A survey drone's four arms are clamped between two centre plates whose inner faces are 30 mm apart. This is the lower one.

Positions are from the craft's centre, with x to the right:
- Arms lie at 45°, 135°, 225° and 315°. Each has collars at radius 58 and 108, with two M3 bolts 16 mm either side of the arm's axis.
- Four posts below, on M3 screws in a 118 mm square, carry 4.5 kg.
- A power board 88 mm across stands above on M3 screws in a 52 mm square.
- Eight speed controllers, 42 × 25 mm, lie on the plate in pairs between the arms, centred 81 out and 26 to each side. They need cooling air.
- Four battery leads pass at (±99, ±6) in bushings for 7 mm holes.
- Each arm lifts with up to 34 N at radius 440.
- Propeller tips pass at radius 250.

Outdoor use; 30 a year; as light as possible.

The arm's moment at its outer collar is 34 N × 332 mm = 11.3 N m. Two plates 31.5 mm apart between their middles take it as about 360 N each, in their own plane. In 1.5 mm sheet even a 20 mm strip sees only 12 MPa, so thin 7075 is enough. It is milled from sheet and anodised, as 30 a year pay for no tool.

A disc of 238 mm reaches 8 mm past the outermost bolt holes and stays far inside the propellers. Windows then lighten it. A cross-shaped window, 88 mm across with arms 38 mm wide, opens under the power board and leaves its four corners to stand on. Each controller has a 28 × 12 mm window under it, and a 20 mm wide slot lies between each pair. The slots run out to a 9 mm rim, except in the two bays with battery leads. There they stop at 91 mm and leave 4.6 mm before the bushing holes.

The model, in FreeCAD:

```python
"""Lower plate."""

import math

import FreeCAD as App
import Part
from FreeCAD import Vector

CLAMP_SPAN = 32
THIN = 1.5
HOLE = 3.2
ARM_ANGLES = (45, 135, 225, 315)
ROOT_CLAMPS = (58, 108)
CENTRE_R = 119
BAYS = (0, 90, 180, 270)
ESC_AT = (81, 26)
POWER_HOLES = 52
LEAD_WAYS = (99, 6)
LEAD_WAY_D = 7
RIM_BAR = 9  # what the windows leave of the lower plate's edge
CAGE = 118


def polar(r, angle):
    return r * math.cos(math.radians(angle)), r * math.sin(math.radians(angle))


def turned(points, angle):
    """Points (x, y) turned about the origin."""
    c, s = polar(1, angle)
    return [(x * c - y * s, x * s + y * c) for x, y in points]


def square(x, y=None):
    return [(a * x / 2, b * (y or x) / 2) for a, b in ((1, 1), (-1, 1), (-1, -1), (1, -1))]


def bolts(stations, angle=0):
    """Bolt holes of the clamps on a tube that runs at this angle."""
    return turned([(s, side * CLAMP_SPAN / 2) for s in stations for side in (-1, 1)], angle)


def outline(corners, radius=4):
    """A polygon with round corners."""
    spots, arcs = [Vector(x, y, 0) for x, y in corners], []
    for k, p in enumerate(spots):
        a = (spots[k - 1] - p).normalize()
        b = (spots[(k + 1) % len(spots)] - p).normalize()
        half = math.acos(a.dot(b)) / 2
        back = radius / math.tan(half)
        middle = (a + b).normalize() * (radius / math.sin(half) - radius)
        arcs.append((p + a * back, p + middle, p + b * back))
    edges = []
    for k, arc in enumerate(arcs):
        edges.append(Part.makeLine(arcs[k - 1][2], arc[0]))
        edges.append(Part.Arc(*arc).toShape())
    return Part.Face(Part.Wire(edges))


def window(corners, radius=3):
    return outline(corners, radius).extrude(Vector(0, 0, THIN))


def holes(spots, d=HOLE):
    return [Part.makeCylinder(d / 2, THIN, Vector(x, y, 0)) for x, y in spots]


ROOT_HOLES = [h for a in ARM_ANGLES for h in bolts(ROOT_CLAMPS, a)]
LEAD_HOLES = square(2 * LEAD_WAYS[0], 2 * LEAD_WAYS[1])


def oblong(x0, x1, y0, y1):
    return [(x0, y0), (x1, y0), (x1, y1), (x0, y1)]


def make_lower_plate():
    x, y = ESC_AT
    plate = Part.makeCylinder(CENTRE_R, THIN)
    cuts = holes(ROOT_HOLES + square(CAGE) + square(POWER_HOLES))
    cuts += holes(LEAD_HOLES, LEAD_WAY_D)
    cuts.append(window([c for a in BAYS for c in turned([(44, -19), (44, 19), (19, 19)], a)], 6))  # under the power board
    for a in BAYS:  # cooling air between and under the speed controllers
        cuts.append(window(turned(oblong(56, CENTRE_R - RIM_BAR if a % 180 else LEAD_WAYS[0] - 8, -10, 10), a), 6))
        for side in (-1, 1):
            cuts.append(window(turned(oblong(x - 14, x + 14, side * y - 6, side * y + 6), a), 5))
    return plate.cut(cuts)


result = make_lower_plate()
Part.show(result)
```
